A swing arm leans on its column through two rollers, and this part holds them. Measure from the column's axis, with x toward the arm. The column's track is 201.6 mm across. The arm's upright, a 63.5 mm square tube, stands on your part's top face, centred at x = 188. A strut of 50.8 mm square tube slopes up from the upright's back, where its lower edge is only 2 mm above your top face. The rollers' axles have 20 mm studs pointing down at x = 123.9, y = ±47.2. They are turned for adjustment, then locked from below with M16 nuts on 30 mm washers. The rollers' middles are 28 mm above your top face.

One roller can push outward with 13 kN in work, and 25 kN under proof load. Don't touch the column as the arm turns. We need 300 a year, painted, for dusty sheds.

The push acts above the plate, so it bends the plate as well as pulling on it. At proof load, 25 kN at 37.5 mm from the plate's middle is 0.94 kN·m. Half the plate is about 66 mm wide at the upright's face. With 19.05 mm thickness that gives 234 MPa, and the pull adds 20. S355 of this thickness stands 345 MPa. A 12 mm plate would pass 500 MPa.

The outline is plasma-cut. It is 138 mm wide round the axles, which leaves 22 mm from each hole's centre to the side, and narrows to 80 mm behind the upright. There it stands at least 8 mm beyond the tube on three sides. The strut leaves no room for a fillet at the back, so the weld runs along the tube's front and both sides. In those 190 mm of 5 mm fillet, one roller's 25 kN makes 38 MPa directly, 98 by twisting the joint and 108 by tipping it. That is about 175 MPa together, and a weld in S355 stands about 240. The straight front edge clears the track by 3.8 mm, and the corners have 10 mm radii.

The two 20 mm holes are drilled and reamed after welding, because heat would move them and the axles must stand parallel to the column.

The part in build123d (millimetres):

```python
"""Roller plate."""

import math
from collections import namedtuple
from build123d import *

Tube = namedtuple("Tube", "width height wall length start end", defaults=(0, 0))  # start, end: the saw's bevels
Pin = namedtuple("Pin", "d grip thread head proud", defaults=(-1.5,))  # proud: its shoulder beyond the grip


def sin(angle):
    return math.sin(math.radians(angle))


def cos(angle):
    return math.cos(math.radians(angle))


THIN = 4.76
PLATE = 9.53
COLUMN_D = 203.2
TRACK_D = 201.6
HUB_D = 95.25
ARM_LENGTH, BEAM_TOP = 2000, 114
SLEEVE_D = 73.025
BEAM_START, BEAM_END = HUB_D / 2 + PLATE, ARM_LENGTH - SLEEVE_D / 2 - PLATE
BEAM = Tube(63.5, 88.9, THIN, BEAM_END - BEAM_START)
BEAM_UNDER = BEAM_TOP - BEAM.height
UPRIGHT_AT, UPRIGHT_FOOT = 188, -305
UPRIGHT = Tube(63.5, 63.5, THIN, BEAM_UNDER - UPRIGHT_FOOT)
STRUT_FOOT = (UPRIGHT_AT + UPRIGHT.height / 2, UPRIGHT_FOOT + 28)
ROLLER_D = 63.5
ROLLER_SPREAD = 20
ROLLER_PLATE_THICK = 19.05
ROLLER_X, ROLLER_Y = (TRACK_D + ROLLER_D) / 2 * cos(ROLLER_SPREAD), (TRACK_D + ROLLER_D) / 2 * sin(ROLLER_SPREAD)
ECCENTRIC = 2  # turning an axle by its bolt's head brings the roller onto the column
AXLE_STUD = Pin(20, ROLLER_PLATE_THICK, 16, 40)
AXLE_X, AXLE_Y = ROLLER_X - ECCENTRIC * sin(ROLLER_SPREAD), ROLLER_Y + ECCENTRIC * cos(ROLLER_SPREAD)

front, back, wide, narrow = COLUMN_D / 2 + 3, STRUT_FOOT[0] + 8, AXLE_Y + 22, UPRIGHT.width / 2 + 8
with BuildPart() as part:
    with BuildSketch() as outline:
        Polygon((front, -wide), (ROLLER_X + 24, -wide), (back, -narrow), (back, narrow), (ROLLER_X + 24, wide), (front, wide), align=None)
        fillet(outline.vertices(), 10)
        with Locations((AXLE_X, AXLE_Y), (AXLE_X, -AXLE_Y)):
            Circle(AXLE_STUD.d / 2, mode=Mode.SUBTRACT)
    extrude(amount=ROLLER_PLATE_THICK)

result = part.part
```
